Last gear of a small drive that turns the wheel of a climbing toy. Each toy has two drives, so 200,000 are needed a year.

Distances are outward from the toy's mid-plane, along the axle.

- Driving pinion: 11 teeth, module 0.3, 20°, profile shift +0.4, from 2.0 to 3.7 mm. Its shaft is 6.75 mm from the axle.
- Reduction: 34 to 11.
- Axle: 1.5 mm steel, knurled at the end, which lies at 1.0 mm. It has no other inner bearing.
- Housing: a 3.3 mm bore from the mid-plane to a face at 1.9 mm. The opposite drive uses the other half of the bore.
- An idling gear starts at 3.45 mm.
- Torque: 8 mN m running, 22 mN m stalled. Bearing load about 2 N running and 5 N stalled, greased.

Between the housing's face and the idling gear there is 1.55 mm, so a separate hub and bearing won't fit beside the teeth. The gear's own hub becomes the journal: 3.2 mm in diameter, running in the housing's bore and ending 0.1 mm short of the mid-plane.

Thirty-four teeth with a shift of −0.4 match the pinion at the standard 6.75 mm centres. The teeth are 1.35 mm wide, which leaves 0.1 mm of play on each side. A stall puts 22 / 5.1 = 4.3 N on them.

The bore is 1.45 mm, for a press fit on the knurl. It is blind, and the axle stops on its floor at 1.0 mm, so assembly needs no gauge. Acetal suits both the teeth and the greased journal, and at this number a moulded gear needs no cutting. Teeth and hub come out of one mould half, which keeps them concentric.

The part in CadQuery (millimetres):

```python
"""Axle gear. z runs outward along the axle from the toy's mid-plane, and y points to the driving pinion's shaft. The axle's inner end stops on the floor of its bore"""

import math
import cadquery as cq

MODULE = 0.3
GEAR_TEETH = 34
SHIFT = 0.4
BACKLASH = 0.05
GEAR_FACE, PINION_FACE, GEAR_PLAY, THRUST_X = 1.1, 1.7, 0.1, 1.9  # THRUST_X: the faces in the gearbox that the gears run against
GEAR_LENGTH = GEAR_FACE + PINION_FACE
GEAR_X = [THRUST_X + GEAR_PLAY + k * (GEAR_LENGTH + GEAR_PLAY) / 2 for k in range(3)]  # the compound gears' inner ends
HUB_D = 3.2
HUB_X = (GEAR_PLAY, GEAR_X[1] - GEAR_PLAY)
AXLE_D = 1.5
AXLE_X = (1, 24)
GRIP = 0.05


def bore(d, zs, lead=0.15):
    """A bore along z, with a lead-in at its mouth, the first z."""
    way = math.copysign(lead, zs[1] - zs[0])
    return (
        cq.Workplane("XZ")
        .polyline([(0, zs[0]), (d / 2 + lead, zs[0]), (d / 2, zs[0] + way), (d / 2, zs[1]), (0, zs[1])])
        .close()
        .revolve(360, (0, 0, 0), (0, 1, 0))
    )


def teeth(count, shift, z):
    """Involute spur teeth of 20 degrees. A pinion has a tooth toward y, a wheel a gap."""
    pitch, pressure = MODULE * count / 2, math.radians(20)
    base, root, tip = pitch * math.cos(pressure), pitch + MODULE * (shift - 1.25), pitch + MODULE * (shift + (0.95 if shift > 0 else 1))
    involute = lambda r: math.tan(math.acos(base / r)) - math.acos(base / r)
    thick = MODULE * (math.pi / 2 + 2 * shift * math.tan(pressure)) - BACKLASH / 2
    half = lambda r: thick / (2 * pitch) + involute(pitch) - involute(max(r, base))
    point = lambda r, angle: (r * math.cos(angle), r * math.sin(angle))
    step, flank = 2 * math.pi / count, (base, (base + tip) / 2, tip)
    first = math.pi / 2 + step * (0 if shift > 0 else 0.5)
    outline = cq.Workplane("XY", origin=(0, 0, z)).moveTo(*point(root, first - step + half(root)))
    for k in range(count):
        middle = first + step * k
        rising = [point(r, middle - half(r)) for r in flank]
        falling = [point(r, middle + half(r)) for r in reversed(flank)]
        outline = (
            outline.lineTo(*point(root, middle - half(root)))
            .lineTo(*rising[0])
            .threePointArc(rising[1], rising[2])
            .lineTo(*falling[0])
            .threePointArc(falling[1], falling[2])
            .lineTo(*point(root, middle + half(root)))
        )
    return outline.close()


hub = (
    cq.Workplane("XY", origin=(0, 0, HUB_X[0]))
    .circle(HUB_D / 2)
    .extrude(GEAR_X[0] - HUB_X[0])
    .faces("<Z")
    .edges()
    .chamfer(0.2)
)
gear = (
    teeth(GEAR_TEETH, -SHIFT, GEAR_X[0])
    .extrude(HUB_X[1] - GEAR_X[0])
    .union(hub)
    .cut(bore(AXLE_D - GRIP, (HUB_X[1], AXLE_X[0])))
)

result = gear
```
